- This part closes the top of a robot's camera mast and carries the camera's holder.
- Datum: the middle of the holder; y to the rear.
- It rests on four upright posts, 15 mm square, each with an M4 thread in its end: (±44, 22) and (±30, -22).
- The holder stands on top, with four 4.5 mm holes at (±7.5, ±7.5); its nuts are reached from below.
- Load: a 1 kg camera, centred about 62 mm above the shelf. A side push there can reach 40 N before the whole robot tips.
- Students handle it, so no sharp corners.
- Indoor use, 400 a year.

Four post ends and four screws in one plane make this a flat plate. I cut it by laser from 6061-T6 sheet of 2.5 mm, a stock thickness; 2.66 mm is a steel gauge that aluminium sheet isn't stocked in.

The outline is the four-sided figure through the post centres, grown by 19 mm all round. A post's corner lies at most 10.6 mm from its centre, so the plate covers every post end with at least 8 mm to spare, and the growth rounds the corners to 19 mm by itself. The result is 126 x 82 mm.

A 40 N push at 62 mm is 2.5 N m. Half of it goes each way from the holder's screws. They stand only 15 mm apart, so I count just the 22 mm strip under their nuts, 13 mm net of holes: 1,240 / 13.5 = 92 MPa, against a yield of 240 MPa. Strength therefore doesn't set the thickness; a thinner sheet would hold too. All eight holes are 4.5 mm, which lets four separate posts find their places.

CAD program (CadQuery, mm):

```python
"""Camera shelf."""

import cadquery as cq

DECK_T = 2.5  # stock aluminium sheet
CLEAR = {2.2: 2.4, 3: 3.4, 4: 4.5, 5: 5.5}


def both(*points):
    """Each point and its mirror image in x."""
    return [(side * x, y) for x, y in points for side in (1, -1)]


def grid(x, y):
    return both((x, y), (x, -y))


MAST_POSTS = both((44, -92))
LONG_POSTS = both((30, -136))
SHELF_R = 19
CRADLE_Y = (MAST_POSTS[0][1] + LONG_POSTS[0][1]) / 2
CRADLE_BOLTS = (7.5, 7.5)

posts = [(x, y - CRADLE_Y) for x, y in MAST_POSTS + LONG_POSTS]
shelf = (
    cq.Workplane("XY")
    .polyline([posts[k] for k in (0, 1, 3, 2)])
    .close()
    .offset2D(SHELF_R)
    .extrude(DECK_T)
    .faces(">Z")
    .workplane(origin=(0, 0, 0))
    .pushPoints(posts + grid(*CRADLE_BOLTS))
    .hole(CLEAR[4])
)

result = shelf
```
